Two push rails run along the side of a robot's cart, and one of these brackets holds them at each end. Both rails are 25.4 mm square tubes, welded on by their end faces. Their centres lie 57 mm out from the cart's side at 1,098 mm above the floor, and 135 mm out at 1,092 mm. The cart offers two M5 threads, one above the other, at 985 and 1,010 mm, behind a sheet panel. Someone may lean on the outer rail with 300 N for each bracket. Eight hundred are needed a year, and the same piece should serve both ends.

Leaning puts 300 N at 135 mm from the cart on just two close screws, so the root matters most. One laser-cut blank of 6.35 mm S235, bent once, gives a web for the rails and a flange for the screws.

The web is widest where the rails land, so each tube's end lies wholly on it and can be welded all round. Below them a neck 36.7 mm wide leads down to the flange. It sees 300 N × 101 mm = 30 N m on 1,420 mm³, or 21 MPa.

The flange is worse off. Pivoting on its lower edge, the screws pull about 1,280 N together, 17 mm from the bend, which makes some 61 MPa. Thinner sheet would be felt there first. The holes are 7 mm, to suit a welded frame, and the bend's inner radius is 9 mm. Turned the same way at both ends, one shape does for both.

Left sharp, the web's corners would be a hazard at hand height: two reach 4.3 mm beyond the outer rail, and one at the top stands 19 mm above the inner rail. So all the web's outward corners are rounded to 5 mm in the blank, and the web's edges are deburred. Each rail's end still has over 3 mm of web all round it for the weld.

The part in CadQuery (millimetres):

```python
"""Handle bracket."""

import math

import cadquery as cq

DECK = 1030  # top of the cart's frame
BRACKET_SCREW_Z = (1010, 985)
PANEL_HOLE = 7
BRACKET_THICK, BRACKET_FLANGE, BRACKET_OUT, BRACKET_LOW, BRACKET_HIGH = 6.35, 48, 152, 972, 1130

BRACKET_RADIUS = 9
BRACKET_BEND = BRACKET_RADIUS + BRACKET_THICK  # outer radius
BRACKET_OUTLINE = ((BRACKET_BEND, BRACKET_LOW), (52, BRACKET_LOW), (52, 1074), (BRACKET_OUT, 1074), (BRACKET_OUT, 1108), (112, 1110), (112, BRACKET_HIGH), (56, BRACKET_HIGH), (BRACKET_BEND, 1080))
BRACKET_FLANGE_Z, BRACKET_HOLE = (BRACKET_LOW, DECK - 6), 32
BRACKET_ROUND, BRACKET_CORNERS = 5, (1, 3, 4, 6, 7, 8)  # for hands: the radius of the web's outward corners, and their places in the outline


def make_handle_bracket():
    """x out from the cart's side, z the height; its flange lies on the panel toward +y."""
    low, high = BRACKET_FLANGE_Z
    corners = [BRACKET_OUTLINE[k] for k in BRACKET_CORNERS]
    web = (
        cq.Workplane("XZ")
        .polyline(BRACKET_OUTLINE)
        .close()
        .extrude(-BRACKET_THICK)
        .edges("|Y")
        .filter(lambda e: any(math.dist((e.Center().x, e.Center().z), c) < 0.01 for c in corners))
        .fillet(BRACKET_ROUND)
    )

    outer_mid = BRACKET_BEND - BRACKET_BEND * math.sqrt(0.5)
    inner_mid = BRACKET_BEND - BRACKET_RADIUS * math.sqrt(0.5)
    flange = (
        cq.Workplane("XY", origin=(0, 0, low))
        .moveTo(BRACKET_BEND, 0)
        .threePointArc((outer_mid, outer_mid), (0, BRACKET_BEND))
        .lineTo(0, BRACKET_FLANGE)
        .lineTo(BRACKET_THICK, BRACKET_FLANGE)
        .lineTo(BRACKET_THICK, BRACKET_BEND)
        .threePointArc((inner_mid, inner_mid), (BRACKET_BEND, BRACKET_THICK))
        .close()
        .extrude(high - low)
    )

    holes = (
        cq.Workplane("YZ", origin=(-1, 0, 0))
        .pushPoints([(BRACKET_HOLE, z) for z in BRACKET_SCREW_Z])
        .circle(PANEL_HOLE / 2)
        .extrude(BRACKET_THICK + 2)
    )
    return web.union(flange).cut(holes)


result = make_handle_bracket()
```
